A welding table with a 1,000 x 1,000 mm top, 15 mm thick, needs side walls that stiffen it and give clamps a second plane, flush with the top's edges. Take the middle of one edge of the work face as datum: 28 mm clamping bores are wanted on the top's own 100 mm grid, whose first bores lie 50 mm either side of the middle. On two of the four sides, leg beams 110 mm wide and 20 thick end against the wall's inner face, centred 320 mm either side, with their undersides 200 mm below the work face; a 500 kg workpiece and the table put 1.9 kN on each beam end. On the same two sides, the top's two ribs, 10 mm thick, end against the wall 200 mm either side of the middle, and reach from the top's underside to 135 mm below the work face. A wall may weigh 25 kg and meets its neighbours at the corners. Weld spatter falls on it. The need is 800 a year, four to a table.

One plate serves all four sides if each butts on the next, so it is 985 mm long: the table's 1,000 less one thickness. It is 185 mm high, from the top's underside to the undersides of the beams.

Strength hardly matters. If a wall's 3.8 kN lay wholly between the beams, 304 N m on a net 59,000 mm³ would give 5 MPa. Weight decides the thickness: 15 mm comes to 19 kg, while 20 mm would be 26.

The 27 bores stand in three rows, 50, 100 and 150 mm below the work face. The outer rows of ten keep the top's grid; the seven in the middle stand halfway between, which leaves almost 43 mm of steel between a bore and its diagonal neighbour. The middle row has no bore 200 mm either side of the middle: on the two sides where the ribs end, a rib would stand right across it and stop both reamer and clamp. The other two sides go without these bores too, which keeps the four walls alike.

S355 plate is laser-cut with 5 mm of stock on its face and free end. Welding pulls the table out of true, so the face is milled and the bores are reamed only after welding and stress relief. The clamping faces stay unpainted.

The model, in OpenSCAD:

```openscad
// Table skirt. Four alike, each butting on the next.
//
// The origin lies on the inner face, 100 mm below the work face and in the middle of the table's side; y points up, z out of the table.

$fn = 96;
eps = 0.01;

TABLE = 1000;
TABLE_T = 15;
SKIRT_H = 200;
GRID = 100;
GRID_HOLE = 28;  // clamping system 28
RIB_X = 200;  // the top's ribs end against two of the walls, this far either side of the middle

// No bore where a rib would stand across it
module hole_grid(columns, rows) {
    for (i = [0 : columns - 1], j = [0 : rows - 1]) {
        x = (i - (columns - 1) / 2) * GRID;
        y = (j - (rows - 1) / 2) * GRID;
        if (abs(abs(x) - RIB_X) > GRID_HOLE)
            translate([x, y, -eps])
                cylinder(d = GRID_HOLE, h = TABLE_T + 2 * eps);
    }
}

difference() {
    translate([-TABLE / 2, -SKIRT_H / 2, 0])
        cube([TABLE - TABLE_T, SKIRT_H - TABLE_T, TABLE_T]);
    hole_grid(10, 2);
    hole_grid(9, 1);
}
```
